- The upper plate of a small indoor robot carries its sensors and buttons and steadies a mast.
- Datum: mast axis, x forward, (x, y) in mm.
- Three posts below: M5 at radius 150, at 60, 180 and 300°.
- Mast tube, 29 diameter, passes through the centre. A separate foot locates it, held by two M4 at (±23, 0).
- Lidar: M2.5 at (46, ±20) and (116, ±28). Camera: one 1/4-20 screw at (156, 0).
- Stop button: 22 mm panel thread at (−99, −77). Power button: 19 mm panel thread at (−100, 70).
- Sensor plugs pass down at (92, 0) through a grommet for a 20 mm hole.
- Loads: 200 N on the stop button, 100 N on the rim over a wheel (240°).
- Customers add M3 kit without drilling.
- Stay inside a 460 mm circle. 30 a year.

The 200 N slap sets the thickness. Treat the plate as a beam between the posts at 180° and 300°, 260 mm apart, with the button 83 mm along: 200 × 83 × 177 / 260 = 11,300 N mm. Between the rim and the large window about 89 mm of sheet remains beside the button's hole. At 3 mm that gives 11,300 / 133.5 = 85 MPa, well under yield for 5052-H32. It is a rough figure, to be tested.

All features are holes in one plane, so the plate is laser cut, with no tooling.

The disc is 390 mm across. The mast hole is 31 mm, a millimetre clear all round, so that the foot and not the sheet edge locates the tube. Button holes are 22.3 and 19.2 mm. Curved slots, six groups of 3.2 mm holes and scattered single ones take added kit. An 82 × 88 mm window lies behind the mast.

The model, in CadQuery:

```python
"""Top deck."""

from math import cos, radians, sin
import cadquery as cq

M4_CLEAR = 4.5
M5_CLEAR = 5.5
DECK_R, DECK_T = 195, 3
POST_ANGLES = (60, 180, 300)
LOWER_POST_R, UPPER_POST_R = 185, 150
ARC_SLOT_R, ARC_SLOT_ANGLE, ARC_SLOT_W = 169, 26, 4
GROUP_R, GROUP_ANGLE, GROUP_PITCH, SPARE_D = 171, 28, (18, 16), 3.2  # spare holes for sensors, each side of each post
GROUP_ANGLES = [a + side * GROUP_ANGLE for a in POST_ANGLES for side in (-1, 1)]
WINDOW_AT, WINDOW = (-101, 0), (82, 88)
TOP_SPARES = [(-37, -32), (5, -32), (32, -32), (72, -28), (72, -40), (86, -20), (88, -33), (100, -28), (153, -63), (160, -52), (178, -28), (178, 28), (-173, 62), (-173, -62)]
TOP_PORTS = [((-7, -150), 12), ((145, -91), 6)]
TOP_WAY = (92, 0)
WAY_D = 20
TUBE_D = (29, 27, 25, 23, 21, 19, 17, 15)
EAR_R = 23
STOP_AT = (-99, -77)
STOP_HOLE = 22.3
POWER_AT, POWER_HOLE = (-100, 70), 19.2  # 19 mm panel hole
LIDAR_X = 88
LIDAR_FEET = [(-42, -20), (-42, 20), (28, -28), (28, 28)]
CAMERA_X = 156
TRIPOD_CLEAR = 6.8


def polar(r, angle):
    return (r * cos(radians(angle)), r * sin(radians(angle)))


def shifted(points, by):
    return [(x + by[0], y + by[1]) for x, y in points]


def arc_slot(radius, angle, width, middle):
    inner, outer = radius - width / 2, radius + width / 2
    start, end = middle - angle / 2, middle + angle / 2
    return (
        cq.Workplane("XY")
        .moveTo(*polar(outer, start))
        .threePointArc(polar(outer, middle), polar(outer, end))
        .tangentArcPoint(polar(inner, end), relative=False)
        .threePointArc(polar(inner, middle), polar(inner, start))
        .tangentArcPoint(polar(outer, start), relative=False)
        .close()
        .extrude(DECK_T)
    )


def deck_blank():
    """The blank that this plate shares with the robot's two lower ones: rim, curved slots, spare holes, and M5 holes at radius 185 for the lower posts, which carry no post here."""
    blank = cq.Workplane("XY").circle(DECK_R).extrude(DECK_T)
    for a in POST_ANGLES:
        blank = blank.cut(arc_slot(ARC_SLOT_R, ARC_SLOT_ANGLE, ARC_SLOT_W, a))
    for a in GROUP_ANGLES:
        group = (
            cq.Workplane("XY")
            .transformed(rotate=(0, 0, a))
            .center(GROUP_R, 0)
            .rarray(*GROUP_PITCH, 2, 2)
            .circle(SPARE_D / 2)
            .extrude(DECK_T)
        )
        blank = blank.cut(group)
    return (
        blank.faces(">Z")
        .workplane(origin=(0, 0, 0))
        .pushPoints([polar(LOWER_POST_R, a) for a in POST_ANGLES])
        .hole(M5_CLEAR)
    )


LIDAR_BOLTS = shifted(LIDAR_FEET, (LIDAR_X, 0))
FOOT_BOLTS = [(-EAR_R, 0), (EAR_R, 0)]
UPPER_POSTS = [polar(UPPER_POST_R, a) for a in POST_ANGLES]

window = (
    cq.Workplane("XY")
    .box(*WINDOW, DECK_T, centered=(True, True, False))
    .edges("|Z")
    .fillet(2)
    .translate((*WINDOW_AT, 0))
)

deck = deck_blank().cut(window).faces(">Z").workplane(origin=(0, 0, 0))
for at, d in [((0, 0), TUBE_D[0] + 2), (STOP_AT, STOP_HOLE), (POWER_AT, POWER_HOLE), (TOP_WAY, WAY_D), ((CAMERA_X, 0), TRIPOD_CLEAR), *TOP_PORTS]:
    deck = deck.pushPoints([at]).hole(d)
deck = (
    deck.pushPoints(UPPER_POSTS)
    .hole(M5_CLEAR)
    .pushPoints(FOOT_BOLTS)
    .hole(M4_CLEAR)
    .pushPoints(TOP_SPARES)
    .hole(SPARE_D)
    .pushPoints(LIDAR_BOLTS)
    .hole(3)
)

result = deck
```
